- Flat wing panel of a tunnel glider, 3 mm thick at most, with a clean upper face. It swings 25° forward and carries an aileron.
- Datum: the tip end of the aileron's hinge; x aft and square to the hinge, y along it, outward.
- Pivot at (21.7, -160.4), on a frame glued underneath.
- Aileron: 2.5 mm thick, front edge at x = 0.2, taped on top, ±20°. Two tabs reach x = -13, from y = -78 to -40 and from -150 to -120. Its root edge runs from (0.2, -150) through (22, -152) to (63.9, -172), and its trailing edge from there to (33, -16).
- A deck covers the root. Its edge is 10 mm inboard of the pivot from 51 mm ahead of it to 45 mm behind; from there it widens, to 7 mm inboard at 71 mm ahead and 7.5 mm inboard at 70 mm behind. The fuselage's 2.5 mm centre plate is 35 mm inboard. Any gap must stay small, straight or swept.
- The airplane's aft direction lies 30° from x toward the root when swept, 5° when straight.
- Air load: 1.4 N, about 80 mm from the pivot.
- Two a year.

Acrylic sheet of 2.5 mm gives a flat, smooth panel within the limit, and the laser cuts its outline and notches in one go.

The root has one edge for each end of the swing, each 2 mm under the deck's edge at its setting. Its corners stop 2.5 mm short of the centreline, which leaves a gap of up to 3.4 mm at the leading edge when the wing is straight.

The notches leave 0.6 mm round the aileron's tabs. A tab's lower corner swings on a radius of 13.24 mm, and the notch is 13.6 mm deep. Beside the inner notch 19 mm of acrylic is left. Even without the frame, 1.4 N x 80 mm / 19.8 mm³ is 5.7 MPa.

With the tape on top, 20° of down aileron pushes its lower edge 0.9 mm forward, more than the 0.4 mm gap. So the wing's lower hinge edge is milled off at 45°, 2 mm deep. The tip lies along the wind at full sweep.

CAD program (CadQuery, mm):

```python
"""Right wing, drawn from the tip end of the aileron's hinge, with z = 0 at half its thickness.

WING_TIP and PIVOT are places in the airplane's plan at full sweep: x aft, y outward from the centreline."""

from math import atan2, cos, degrees, dist, radians, sin
import cadquery as cq

SWEEP = 25
PLATE = 2.5  # white acrylic of the airplane
DECK_WAIST = 25
HINGE_GAP, BEVEL = 0.4, 2  # tape hinge over a 45 degree bevel
WING_TIP, HINGE_SWEEP = (-166, 163), 30
TIP_CHORD, LEADING_SWEEP = 43, 27
AILERON_TIP, AILERON_TAPER = (33, -16), 11.2
AILERON_TABS, TAB_DEPTH, TAB_PLAY = ((-78, -40), (-150, -120)), 13, 0.6
AILERON_WAIST, AILERON_ROOT = (22, -152), -172  # the aileron clears the deck with the wing straight; the wing's own root fills the rest
NOTCH_R = 2
ROOT_GAP = 0.8
ROOT_LAP, ROOT_CLEAR = 2, 2.5
PIVOT = (-67, 35)
TAPE_W = 12


def polar(origin, length, angle):
    return origin[0] + length * cos(radians(angle)), origin[1] + length * sin(radians(angle))


def bearing(a, b):
    return degrees(atan2(b[1] - a[1], b[0] - a[0]))


def crossing(a, angle_a, b, angle_b):
    """Where two lines meet, each given by a point and its direction."""
    return polar(a, dist(a, b) * sin(radians(bearing(a, b) - angle_b)) / sin(radians(angle_a - angle_b)), angle_a)


def in_wing(point):
    """A point of the airplane's plan, in the right wing's own axes."""
    return polar((0, 0), dist(WING_TIP, point), bearing(WING_TIP, point) - HINGE_SWEEP)


def swept(point):
    """Where a point of the straight right wing lies at full sweep."""
    return polar(PIVOT, dist(PIVOT, point), bearing(PIVOT, point) + SWEEP)


LEADING_WAY = LEADING_SWEEP - HINGE_SWEEP - 90
LEADING_TIP = polar((0, 0), TIP_CHORD, 180 - HINGE_SWEEP)
AILERON_CORNER = crossing(AILERON_TIP, AILERON_TAPER - 90, (0, AILERON_ROOT), 0)
SWEPT_LAP, SWEPT_CLEAR = [(in_wing((PIVOT[0], y)), -HINGE_SWEEP) for y in (DECK_WAIST - ROOT_LAP, ROOT_CLEAR)]
STRAIGHT_LAP, STRAIGHT_CLEAR = [(in_wing(swept((PIVOT[0], y))), SWEEP - HINGE_SWEEP) for y in (DECK_WAIST - ROOT_LAP, ROOT_CLEAR)]


def plate(points):
    """A plate of the given outline, with z = 0 at half its thickness."""
    return cq.Workplane("XY", origin=(0, 0, -PLATE / 2)).polyline(points).close().extrude(PLATE)


def bevel(x, way, y0, y1, z, z_way):
    """The wedge that a hinge edge at x loses: it reaches toward way in x, and from the face at z toward z_way."""
    return (
        cq.Workplane("XZ", origin=(0, y1, 0))
        .polyline([(x, z), (x + way * BEVEL, z), (x, z + z_way * BEVEL)])
        .close()
        .extrude(y1 - y0)
    )


def aileron_room():
    """The room in which the aileron and its tabs swing."""
    rear, slant = -HINGE_GAP / 2, bearing(AILERON_WAIST, AILERON_CORNER)
    tongue, root = (rear, AILERON_TABS[-1][0] - TAB_PLAY), polar(AILERON_CORNER, ROOT_GAP, slant - 90)
    beyond = polar(root, TAB_DEPTH, slant)
    waist = crossing(tongue, bearing((0, AILERON_TABS[-1][0]), AILERON_WAIST), root, slant)
    room = plate([(rear, TIP_CHORD), tongue, waist, beyond, (beyond[0], TIP_CHORD)])
    for y0, y1 in AILERON_TABS:
        notch = (
            cq.Workplane("XY", origin=(-TAB_DEPTH - TAB_PLAY, y0 - TAB_PLAY, 0))
            .box(NOTCH_R + TAB_DEPTH + TAB_PLAY, y1 - y0 + 2 * TAB_PLAY, PLATE, centered=(False, False, True))
            .edges("|Z")
            .fillet(NOTCH_R)
        )
        room = room.union(notch)
    return room


rear = -HINGE_GAP / 2
lines = [(LEADING_TIP, LEADING_WAY), SWEPT_CLEAR, STRAIGHT_LAP, SWEPT_LAP, STRAIGHT_CLEAR, (AILERON_TIP, AILERON_TAPER - 90)]
root = [crossing(*a, *b) for a, b in zip(lines, lines[1:])]
rounded = [LEADING_TIP, *root]

result = (
    plate([crossing(LEADING_TIP, -HINGE_SWEEP, (rear, 0), 90), *rounded, AILERON_TIP])
    .edges("|Z")
    .filter(lambda e: any(dist(e.Center().toTuple()[:2], p) < 0.01 for p in rounded))
    .fillet(1.5)
    .cut(aileron_room())
    .cut(bevel(rear, -1, AILERON_TABS[-1][1], TAPE_W, -PLATE / 2, 1))
)
```
